- Stirs a BOD bottle from above, beside an oxygen probe.
- Datum: the underside of the holder that carries the stirrer's motor.
- The shaft hangs from a rigid coupling with a 3.02 mm bore. Its lower end is 42 mm above the datum, and it takes 9 mm of shaft under an M3 set screw.
- Below the coupling the shaft passes a 3.6 mm hole in the holder, and is put in from below.
- It should stir 122 mm below the datum. No bearing is possible under the holder.
- Whatever stirs must pass a 21.1 mm neck together with a 12 mm probe and two thin tubes; 6 mm across is free for it.
- 1500 rpm, 0.008 N m. Salty water.
- 80 a year.

With no lower bearing, 164 mm of shaft hang free, and whirling decides its thickness. A 3 mm steel rod of that length has its first bending frequency near 77 Hz in air, against 25 Hz at 1500 rpm. Torque is no issue: 8 N mm gives 1.5 MPa.

A separate paddle would need a joint, which collects dirt in the sample and can come loose. So I flatten the rod's own end with a hammer. Over 14 mm it becomes 1.2 mm thick and 5.9 mm wide, which is the rod's own cross-section spread out, and it stays within the 6 mm allowed. A short taper leads back to the round.

The other end stays plain, so it goes up through the 3.6 mm hole and into the coupling. The total length is 173 mm. 316 stainless resists the salty water, and the only work is cutting and flattening.

The part in FreeCAD (millimetres):

```python
"""Stirrer shaft. Its lower end is hammered flat as the paddle. That end is at z = 0, and the holder's underside at z = SHAFT_TIP."""

import FreeCAD as App
import Part
from FreeCAD import Vector

SHAFT_D = 3
SHAFT_TIP = 122
SHAFT_TOP = 51
PADDLE_L = 14

thick, wide, blend = 0.4 * SHAFT_D, 1.96 * SHAFT_D, 1.2 * SHAFT_D


def profile(points, y=0):
    """Face through (x, z) points, at the given y."""
    corners = [Vector(x, y, z) for x, z in points]
    return Part.Face(Part.makePolygon(corners + corners[:1]))


shaft = profile([
    (0, 0),
    (wide / 2, 0),
    (wide / 2, PADDLE_L),
    (SHAFT_D / 2, PADDLE_L + blend),
    (SHAFT_D / 2, SHAFT_TIP + SHAFT_TOP),
    (0, SHAFT_TIP + SHAFT_TOP),
]).revolve(Vector(0, 0, 0), Vector(0, 0, 1), 360)

flat = profile([
    (thick / 2, 0),
    (wide, 0),
    (wide, PADDLE_L + 2 * blend),
    (SHAFT_D, PADDLE_L + 2 * blend),
    (thick / 2, PADDLE_L),
], -wide).extrude(Vector(0, 2 * wide, 0))

result = shaft.cut(flat).cut(flat.mirror(Vector(0, 0, 0), Vector(1, 0, 0)))
Part.show(result)
```
